On a robot's wrist joint a cable harness comes out of the middle of a torque sensor, from a tube of 9 mm bore, bends away with a radius of 20 mm and twists by ±120°, and it must be kept off the strain gauges and their fine wires. Measured from the sensor's face, a circuit board of 15 mm radius has its top at 1.3 mm and a connector up to 2.7 mm, and the gauges sit on spokes that run out to a radius of 23 mm, which must stay free to flex. Two M2 × 5 screws at radius 11.5 mm, on opposite sides, go through the board into the sensor and are there to be shared; 80 covers are needed a year.

The cover is a flat ring that stands on the board and touches nothing else, so it adds no stiffness to the sensor. It reaches from a 13 mm hole out to a radius of 24 mm, past the ends of the spokes. Its underside lies 3 mm above the sensor, 0.3 mm clear of the connector, and it is 1.2 mm thick.

Two feet, 6.4 mm across, stand on the board at the shared screws. The heads are sunk 2.1 mm, so they end just below the surface and the twisting harness has nothing to rub on. The top edges are rounded by almost 1 mm, most of all for the inner one, where the harness bends over.

Eighty a year do not pay for a mould. Sintered PA12 needs none, takes feet and counterbores in one go, and insulates the wires beneath.

The part in CadQuery (millimetres):

```python
"""Wrist sensor cover."""

import cadquery as cq

CLEAR = {2: 2.3, 2.5: 2.8, 3: 3.4, 4: 4.5, 5: 5.5, 6: 6.6, 8: 9}

AMPLIFIER_SPOTS = [(11.5, 0), (-11.5, 0)]
AMPLIFIER_T = 0.8
INSULATOR_T = 0.5
AMPLIFIER_TOP = INSULATOR_T + AMPLIFIER_T
COVER_T = 1.2
COVER_Z = 3
COVER_FOOT = (6.4, 4.2)
COVER_SEAT = AMPLIFIER_TOP + 0.8
W_COVER_R, W_COVER_BORE = 24, 6.5


def cover_feet(cover):
    """The two feet of the cover that is being built, with the screws sunk in them."""
    top = COVER_Z + COVER_T
    feet = (
        cq.Workplane("XY", origin=(0, 0, AMPLIFIER_TOP))
        .pushPoints(AMPLIFIER_SPOTS)
        .circle(COVER_FOOT[0] / 2)
        .extrude(top - AMPLIFIER_TOP)
    )
    return (
        cover.union(feet)
        .faces(">Z")
        .workplane(origin=(0, 0, top))
        .pushPoints(AMPLIFIER_SPOTS)
        .cboreHole(CLEAR[2], COVER_FOOT[1], top - COVER_SEAT)
    )


cover = (
    cq.Workplane("XY", origin=(0, 0, COVER_Z))
    .circle(W_COVER_R)
    .circle(W_COVER_BORE)
    .extrude(COVER_T)
    .faces(">Z")
    .edges()
    .fillet(0.8 * COVER_T)
)

result = cover_feet(cover)
```
